Bracket that steadies the free end of a sleeved rod in a spinning wafer rotor.
- Datum: the rod's axis where it crosses the ring's inner face; "out" is away from the rotor's axis, mm.
- Welded to the ring, whose flat metal starts 24.5 out.
- Sleeve: PFA, 9.7 diameter, 0.75 wall, its end 4.5 above the ring. It must turn by hand and must not slide toward the ring in use. Pressing the rod 0.5 inward must release it through the ring's opening.
- The rod's end stands 3.5 above the ring.
- Load: 75 N outward at 1,800 rpm. The rod must not be bendable far inward.
- Room: wafers pass 8.3 inside the rod's axis; a cassette stops 11 above the ring.
- No narrow gaps that hold water.
- 300 a year.

I mill the tab from 19 × 9.5 mm flat bar in 316L, which stays under the cassette and welds to the ring.

The notch is 9.9 mm across, so the sleeve turns with 0.2 mm of play. It closes past the sleeve's middle to a mouth of 8.3 mm, which stops the rod from being bent far inward. The 75 N spreads over about 9.7 × 5 mm, or 1.5 MPa on the PFA.

At the bottom of the notch, on the outer side, a ledge 0.6 mm wide and 1 mm high catches the sleeve's end by 0.5 mm. Pressing rod and sleeve in by that much clears it. Notch and ledge come from one set-up.

The arm ends 3.3 mm inside the rod's axis, 5 mm short of passing wafers. Its underside is raised 3.5 mm and slopes down at 30° to meet the ring right at the opening's edge, so no wedge-shaped gap is left there to hold water. The thin gap round the sleeve in its notch remains.

The part in OpenSCAD (millimetres):

```openscad
// Retainer tab.

$fn = 96;

EDGE = 0.5;
OPENING_D = 202;
RETAINER_AT = 77;  // a 150 mm SEMI M1 wafer meets the sleeves 3 before its centre crosses the axis
RETAINER_LIFT = 3.5;  // free end above the ring
SLEEVE_D = 9.7;
TAB_W = 19.05;
TAB_H = 9.525;
TAB_TIP_W = 15;
TAB_TAPER_L = 10;
TAB_KNEE = 21;
TAB_TOE = 35.5;
TAB_HEEL = OPENING_D / 2 + EDGE - RETAINER_AT;  // on the edge of the opening, so that no wedge holds water
TAB_ANGLE = 20;
TAB_HEEL_ANGLE = 30;
TAB_TOE_H = TAB_H - (TAB_TOE - TAB_KNEE) * tan(TAB_ANGLE);
TAB_ARM_L = TAB_HEEL - RETAINER_LIFT / tan(TAB_HEEL_ANGLE);
NOTCH_D = SLEEVE_D + 0.2;
TAB_HORN = 3.3;  // the notch closes past the middle of the sleeve, so that the rod cannot be bent far inward
LEDGE_W = 0.6;  // the sleeve's end snaps behind it, and is let out by pressing the rod inward
LEDGE_H = 1;
eps = 0.01;

module side_profile() {
    polygon([
        [-TAB_HORN, RETAINER_LIFT], [TAB_ARM_L, RETAINER_LIFT], [TAB_HEEL, 0], [TAB_TOE, 0],
        [TAB_TOE, TAB_TOE_H], [TAB_KNEE, TAB_H], [-TAB_HORN, TAB_H]
    ]);
}

module plan_profile() {
    polygon([
        [-TAB_HORN, -TAB_TIP_W / 2], [TAB_TAPER_L, -TAB_W / 2], [TAB_TOE, -TAB_W / 2],
        [TAB_TOE, TAB_W / 2], [TAB_TAPER_L, TAB_W / 2], [-TAB_HORN, TAB_TIP_W / 2]
    ]);
}

module notch() {
    // seat of the sleeve, above the ledge
    translate([0, 0, RETAINER_LIFT + LEDGE_H])
        cylinder(h = TAB_H - RETAINER_LIFT - LEDGE_H + eps, d = NOTCH_D);

    // way in past the ledge, chamfered at the bottom
    translate([-LEDGE_W, 0, RETAINER_LIFT - eps]) {
        cylinder(h = TAB_H - RETAINER_LIFT + 2 * eps, d = NOTCH_D);
        cylinder(h = EDGE + eps, r1 = NOTCH_D / 2 + EDGE + eps, r2 = NOTCH_D / 2);
    }
}

module tab() {
    difference() {
        intersection() {
            rotate([90, 0, 0])
                linear_extrude(height = TAB_W + 2 * eps, center = true)
                    side_profile();
            translate([0, 0, -eps])
                linear_extrude(height = TAB_H + 2 * eps)
                    plan_profile();
        }
        notch();
    }
}

tab();
```
